On a bench shear the sheet clamp travels with the blade slide, and this bracket joins them: two M5 cap screws, 80 mm apart, hold it to the slide's face, and two 5 mm studs, 100 mm apart and 16.4 mm in front of that face, slide up through it. Measured from the screws' line, nuts on the studs must rest 7 mm above it; the clamp bar's top hangs 20.5 mm below and has to rise 12.2 mm; and the 9.5 mm springs round the studs start 25.5 mm below, are fitted at 29.5 mm and go solid at 15.6 mm. Each spring pushes up with at most 67 N, a hundred times a day for ten years in a dry workshop, with the user's hands close by, and 1,000 brackets are needed a year.

The springs need length more than the bracket needs strength. Their seats are bored 11 mm deep from below, leaving 3 mm under the nuts. At full rise each spring is then 29.5 - 12.2 = 17.3 mm long, clear of its solid 15.6 mm. With seats only 5 mm deep it would have 11.3 mm and lock up.

The body is a 114 x 16 x 14 mm bar in front of the slide. Two feet, 12 mm wide, reach back 8.4 mm to meet it, so only two small faces have to seat. Each foot carries 67 x 16.4 = 1,100 N mm. At the slide its rounded edges leave it 8 mm high and the screw hole leaves 6.5 mm of its width, so the stress is at most 1,100 / (6.5 x 8² / 6) = 16 MPa, and 6061-T6 is ample and quick to mill from bar.

The eyes are 5.3 mm, free on the 5 mm studs. The screw heads sink 5 mm into the front face and finish flush. Upper and lower edges are rounded to 3 mm because hands work beside them, and the bracket is painted.

Without a guard, the bracket can crush a finger: one fits into the 20.5 - 7 = 13.5 mm above the clamp bar, and the stroke closes this gap to 13.5 - 12.2 = 1.3 mm with the lever's force behind it. A skirt on the bracket that closed the gap would come down on the sheet with the same force, so the guard belongs on the clamp bar. The bar's designer is asked for a 1 mm steel guard strip on its front, 114 mm long, with 1 mm spacers behind it because bar and bracket are flush there. The strip stands 13.5 mm above the bar's top. Above the bar it widens to 118 mm and its ends turn back as far as the bar's rear edge, so that it closes the gap's ends too and passes 1 mm clear of the bracket all round. The bracket needs no change for it, as its screw heads are flush, but the shear must not be used until the clamp bar has the strip. The model below has only the bracket.

The part in OpenSCAD (millimetres):

```openscad
// Hold-down bracket. x = 0 is the studs' line, with the slide's face at x = FOOT_X; z = 0 is the screws' line.
// SLIDE_X and STUD_X are both counted from the front face of the shear's lower blade.

$fn = 96;

M5_CLEAR = 5.5;
M5_BORE = 9;  // counterbore for a cap head
EDGE_R = 3;
BLADE_T = 8;
BLADE_GAP = 0.08;
BLADE_LET = 0.2;
SLIDE_X = BLADE_T + BLADE_GAP - BLADE_LET;
STUD_X = -8.5;
STUD_Y = 50;
BRACKET_L = 114;
BRACKET_W = 16;
BRACKET_H = 14;
BRACKET_R = 5;
BRACKET_Y = 40;
BRACKET_FOOT = 12;
BRACKET_SINK = 5;
SEAT_D = 10;
BRACKET_SEAT = 11;
EYE_D = 5.3;
SIDES = [-1, 1];

FOOT_X = SLIDE_X - STUD_X;
FOOT_R = BRACKET_R - 0.5;  // inner corners between feet and bar
STEPS = $fn / 6;           // facets in a quarter turn
eps = 0.01;

function arc(centre, r, from, to) =
    [for (i = [0:STEPS])
        let (a = from + (to - from) * i / STEPS)
        centre + r * [cos(a), sin(a)]];

// One foot's outline, from the bar out and back again
function foot_plan(y, inset) =
    let (x = BRACKET_W / 2 + FOOT_R, w = BRACKET_FOOT / 2)
    concat(
        arc([x, y - w - FOOT_R], FOOT_R + inset, 180, 90),
        [[FOOT_X - inset, y - w + inset], [FOOT_X - inset, y + w - inset]],
        arc([x, y + w + FOOT_R], FOOT_R + inset, 270, 180)
    );

// Counterclockwise outline, moved inwards by inset
function bracket_plan(inset) =
    let (x = BRACKET_W / 2 - BRACKET_R,
         y = BRACKET_L / 2 - BRACKET_R,
         r = BRACKET_R - inset)
    concat(
        arc([x, -y], r, -90, 0),
        [for (s = SIDES) each foot_plan(s * BRACKET_Y, inset)],  // two feet stand on the slide
        arc([x, y], r, 0, 90),
        arc([-x, y], r, 90, 180),
        arc([-x, -y], r, 180, 270)
    );

// The plan with its top and bottom edges rounded
module bracket_body() {
    // [inset, height] of each outline, from the bottom up
    levels = [for (s = SIDES, i = [0:STEPS])
        let (a = 90 * (s < 0 ? i / STEPS - 1 : i / STEPS))
        [EDGE_R * (1 - cos(a)), s * (BRACKET_H / 2 - EDGE_R) + EDGE_R * sin(a)]];
    n = len(bracket_plan(0));
    top = len(levels) - 1;

    polyhedron(
        points = [for (l = levels, p = bracket_plan(l[0])) [p[0], p[1], l[1]]],
        faces = concat(
            [[for (i = [0:n - 1]) i]],
            [for (k = [0:top - 1], i = [0:n - 1])
                let (j = (i + 1) % n, low = k * n, high = low + n)
                each [[low + i, high + i, high + j],
                      [low + i, high + j, low + j]]],
            [[for (i = [n - 1:-1:0]) top * n + i]]
        ),
        convexity = 6
    );
}

// Enters at the origin and runs along +z
module counterbore_hole(d, bore_d, sink, length) {
    translate([0, 0, -eps]) {
        cylinder(d = d, h = length + 2 * eps);
        cylinder(d = bore_d, h = sink + eps);
    }
}

difference() {
    bracket_body();

    for (s = SIDES) {
        translate([0, s * STUD_Y, -BRACKET_H / 2])
            counterbore_hole(EYE_D, SEAT_D, BRACKET_SEAT, BRACKET_H);

        translate([-BRACKET_W / 2, s * BRACKET_Y, 0])
            rotate([0, 90, 0])
                counterbore_hole(M5_CLEAR, M5_BORE, BRACKET_SINK, BRACKET_W / 2 + FOOT_X);
    }
}
```
